Six M5 button-head screws, with heads 9.5 mm across and 2.8 mm high, fasten a robot's cast aluminium wrist to its drive through a web only 4 mm thick, and their load of 7 kN each must be spread so that the heads don't sink in. The web is the flat floor of a 37 mm bore; from the bore's centre, the screws stand on a 27 mm circle at 30° and every 60° after, and a 4 mm dowel at 180° on the same circle ends flush with the floor. A gear turns in grease 5.9 mm above the floor. The yearly need is 1,000.

A button head bears on only about 47 mm² round its clearance hole, so 7 kN would press on the aluminium with 7,000 / 47 = 150 MPa, close to where A356 yields. One steel disc under all six heads spreads it. If the load widens at 45° through 2 mm of steel, it reaches the web on about 100 mm² a screw, at 70 MPa.

The gear sets the upper limit: 2 mm of plate and 2.8 mm of head leave 1.1 mm below it, so a thicker plate would soon touch.

The disc is 36.6 mm across, which drops into the bore with 0.2 mm all round. It has six 5.5 mm holes and none for the dowel, so it also keeps the dowel from working out into the gears. It is laser-cut from S235 sheet, tumbled to take off the burrs, and blackened.

The part in build123d (millimetres):

```python
"""Thrust plate."""

import math
from typing import NamedTuple
from build123d import *

PITCH = {3: 0.5, 4: 0.7, 5: 0.8, 6: 1, 8: 1.25, 10: 1.5, 12: 1.75, 14: 2}
TAP_DRILL = {3: 2.5, 4: 3.3, 5: 4.2, 6: 5, 8: 6.8, 10: 8.5, 12: 10.2, 14: 12}
CLEARANCE = {3: 3.4, 4: 4.5, 5: 5.5, 6: 6.6, 8: 9, 10: 11, 14: 15.5}


def up(x, y, z):
    return Plane((x, y, z), (1, 0, 0), (0, 0, 1))


def far(x, y, z):
    return Plane((x, y, z), (1, 0, 0), (0, 1, 0))


def polar(radius, angle, centre=(0, 0)):
    return centre[0] + radius * math.cos(math.radians(angle)), centre[1] + radius * math.sin(math.radians(angle))


def ring(circle, count, start=0):
    return [polar(circle / 2, start + 360 * k / count) for k in range(count)]


CENTRE = [(0, 0)]


class Holes(NamedTuple):
    """Like holes that go into a face. kind: plain, tapped, reamed or sunk."""
    face: Plane
    spots: list
    d: float
    depth: float
    kind: str = "plain"
    through: bool = True
    above: float = 0  # a curved or sloping wall may stand so far over the face

    @property
    def drilled(self):
        """How deep the drill's full diameter goes."""
        return self.depth + (0 if self.through else math.ceil(2 * PITCH[self.d]) if self.kind == "tapped" else 0.6 * (self.kind == "reamed"))

    @property
    def pointed(self):
        """It is drawn with the cone of a 118 degree drill."""
        return not self.through and self.kind in ("plain", "reamed")

    @property
    def places(self):
        return [self.face.location * Pos(u, v) for u, v in self.spots]


class Screws(NamedTuple):
    """Like screws whose heads bear on a face, through a grip, into tapped holes."""
    face: Plane
    spots: list
    size: int
    length: float
    grip: float

    @property
    def places(self):
        return [self.face.location * Pos(u, v) for u, v in self.spots]

    def clear(self):
        return Holes(self.face, self.spots, CLEARANCE[self.size], self.grip)

    def tapped(self, through=0):
        depth = through or math.ceil(self.length - self.grip + 2 * PITCH[self.size])
        return Holes(self.face.offset(-self.grip), self.spots, self.size, depth, "tapped", bool(through))


class Seat(NamedTuple):
    """A stepped bore in a machined face: (diameter, depth) of each step. Steps in fits locate something, and have a lead-in."""
    face: Plane
    steps: list
    fits: tuple = ()

    def floor(self, step):
        return self.face.offset(-self.steps[step][1])


def cutter(profile):
    """The room that a turning tool of this profile clears, about z."""
    return Solid.revolve(Face(Wire.make_polygon([(r, 0, z) for r, z in profile])), 360, Axis.Z)


def drill(*groups):
    tools = []
    for holes in groups:
        pilot = TAP_DRILL[holes.d] if holes.kind == "tapped" else holes.d - 0.2 * (holes.kind == "reamed")
        tip = [(pilot / 2, -holes.depth), (pilot / 2, -holes.drilled)] if holes.drilled > holes.depth else []
        tool = cutter([(0, holes.above), (holes.d / 2, holes.above), (holes.d / 2, -holes.depth), *tip, (0, -holes.drilled - 0.3 * pilot * holes.pointed)])
        tools += [place * tool for place in holes.places]
    add(tools, mode=Mode.SUBTRACT)


class Reducer(NamedTuple):
    """The input side of the case's flange is z = 0, and the output looks to +z."""
    flange: float
    thick: float
    pilot: float
    back: float
    body: float
    front: float
    output: float
    face: float
    spots: list  # of the case's screws
    screw: int
    output_spots: list
    output_screw: int
    output_depth: float

    @property
    def output_holes(self):
        return Holes(up(0, 0, self.face), self.output_spots, self.output_screw, self.output_depth, "tapped", False)


WRIST_UNIT = Reducer(79, 10, 48, 3, 63, 31, 38, 34, ring(71, 6), 4, ring(27, 6, 30), 5, 10)
WRIST_HALF = 38
GEAR_ROOM = 37
TRUNNION_SEAT = Seat(far(0, WRIST_HALF, 0), [(GEAR_ROOM, 60)], (GEAR_ROOM,))
WRIST_WEB, THRUST_PLATE, THRUST_SHEET = 4, GEAR_ROOM - 0.4, 2  # a steel plate spreads the screws' load over the web
J5_OUTPUT_SCREWS = Screws(TRUNNION_SEAT.floor(0).offset(THRUST_SHEET), WRIST_UNIT.output_spots, WRIST_UNIT.output_screw, 12, THRUST_SHEET + WRIST_WEB)


def holes_at(spots, d):
    return [Pos(u, v) * Face(Wire.make_circle(d / 2)) for u, v in spots]


thickness = THRUST_SHEET
faces = holes_at(CENTRE, THRUST_PLATE)
openings = holes_at(J5_OUTPUT_SCREWS.spots, CLEARANCE[J5_OUTPUT_SCREWS.size])
holes = ()

with BuildPart() as piece:
    with BuildSketch():
        add(faces)
        if openings:
            add(openings, mode=Mode.SUBTRACT)
    extrude(amount=thickness)
    if holes:
        drill(*holes)

result = piece.part
```
